From inside a spray gun's paint cup, one piece must hold the cup down on its post and let the paint out through its middle. With the cup's inner floor as datum, the floor is 0.8 mm aluminium with a 12.2 mm hole, flat to a radius of about 10 mm and then rising at 27°, and a dished 1.2 mm steel washer on the post backs it from below out to 18.5 mm radius; the post's M12 x 1 internal thread begins 1.7 mm below and runs to 16.3 mm, and leads to paint ways of 8 mm and then 5 mm. It is tightened from the cup's open mouth, about 127 mm up and 96 mm wide, stands in solvent paint, and holds a full cup of 9 N whose centre is 64 mm up, at any angle; yearly need 20,000.

There is no room for a spanner on the floor of a deep cup, so the paint way itself takes the tool: a broached hexagon for a 6 mm key, right through. Its area is 32 mm², against 20 mm² in the 5 mm way further on, so it doesn't hold the paint back.

The piece is turned from brass C360, which stands the paint and broaches cleanly. A flange 28 mm across and 3 mm high presses on the flat floor and, with a 27° underside, on the start of the cone. It so backs the thin sheet out to 14 mm radius when the cup pulls sideways.

The M12 x 1 stem reaches 14 mm down, clear of the thread's end at 16.3 mm. Between the hexagon's corners and the thread's root, 1.8 mm of wall remains.

CAD program (OpenSCAD, mm):

```openscad
// Cup nipple.

$fn = 96;

M12 = [12, 1];
RELIEF = 1.2;
CUP_FLAT = 10;
CUP_CONE = 27;
NIPPLE_D = 28;
NIPPLE_KEY = 6;

function cone_z(radius) = (radius - CUP_FLAT) * tan(CUP_CONE);

d = M12[0];
pitch = M12[1];
start = -14;
end = -RELIEF;
root = round((d - 1.4 * pitch) * 10) / 10;

// its flange backs the cup's floor against the washer, and its paint way takes a hexagon key
module nipple() {
    rotate_extrude()
        polygon([
            [0, start],
            [root / 2, start],
            [d / 2, start + (d - root) / 2],
            [d / 2, end],
            [root / 2, end],
            [root / 2, 0],
            [CUP_FLAT - 0.8, 0],
            [CUP_FLAT + 0.4, cone_z(CUP_FLAT + 0.6)],
            [NIPPLE_D / 2, cone_z(NIPPLE_D / 2 + 0.2)],
            [NIPPLE_D / 2, 2.6],
            [NIPPLE_D / 2 - 0.4, 3],
            [0, 3],
        ]);
}

module key() {
    cylinder(d = (NIPPLE_KEY + 0.1) / cos(30), h = 40, center = true, $fn = 6);
}

difference() {
    nipple();
    key();
}
```
